The tail of a small classroom robot rides on a loose steel ball. This part is the upper half of the ball's housing; a separate cover closes it from below and keeps the ball in.

- Ball: 15 mm in diameter, free to roll in every direction at about 0.3 m/s.
- Mounting face: two round posts, 6.35 mm in diameter, 28 mm apart, their ends 5.0 mm above the ball's centre. A 4-40 screw passes up into each through cover and cup.
- Joint with the cover: a flat face 3.2 mm above the ball's centre.
- Above the posts' ends, 23.5 mm is free between them.
- Load: 1.5 N of the car's weight plus a 20 N push on the tail.
- Dry running, with classroom dust.
- Needed: 2,000 a year.

The ball slides against this part whenever it rolls, and gets no oil. I therefore mould it in acetal, which has low friction on steel.

The posts' ends and the joint lie 1.8 mm apart, which sets the flange's thickness. The ball rises higher than that, so a dome with a 1.6 mm wall continues upward between the posts. At the posts' ends it is 7.7 mm in radius, 3 mm clear of them.

The hollow has a radius of 7.65 mm, 0.15 mm more than the ball. Its centre is set lower than the ball's by almost the same amount, so the ball touches at the crown and is free at the sides. The load goes straight up, and friction acts close to the ball's vertical axis.

The flange is a slot shape with 4 mm radii round two 3.3 mm screw holes, widened to a radius of 9.75 mm in the middle to back the dome. The part draws straight off its core.

CAD program (build123d, mm):

```python
"""Caster cup. z points up from the joint with the cover, 3.2 mm above the ball's centre."""

from build123d import *

TYRE_D = 55
AXLE_Z = TYRE_D / 2
HOLE4 = 3.3
CASE_HALF = 11.5
SHEET = 3
POST_L = 23.5
CHASSIS_TOP = AXLE_Z + CASE_HALF
CHASSIS_Z = CHASSIS_TOP - SHEET
LOW_Z = CHASSIS_Z - POST_L
CASTER_HOLE_X = 14
BALL_D = 15
BALL_PLAY = 0.15
CASTER_T = 1.8
CASTER_WALL = 1.6
CASTER_EAR_R = 4
BALL_ROOM = BALL_D / 2 + BALL_PLAY
CASTER_SPLIT = LOW_Z - CASTER_T - BALL_D / 2  # over the ball's centre


def caster_flange():
    with BuildSketch() as flange:
        Circle(BALL_ROOM + CASTER_WALL + 0.5)
        SlotCenterToCenter(2 * CASTER_HOLE_X, 2 * CASTER_EAR_R)
        with GridLocations(2 * CASTER_HOLE_X, 0, 2, 1):
            Circle(HOLE4 / 2, mode=Mode.SUBTRACT)
    return flange.sketch


with BuildPart() as cup:
    extrude(caster_flange(), CASTER_T)
    with Locations((0, 0, -CASTER_SPLIT - BALL_PLAY + 0.02)):  # the ball bears on the dome's crown
        Sphere(BALL_ROOM + CASTER_WALL)
        Sphere(BALL_ROOM, mode=Mode.SUBTRACT)
    split(bisect_by=Plane.XY)

result = cup.part
```
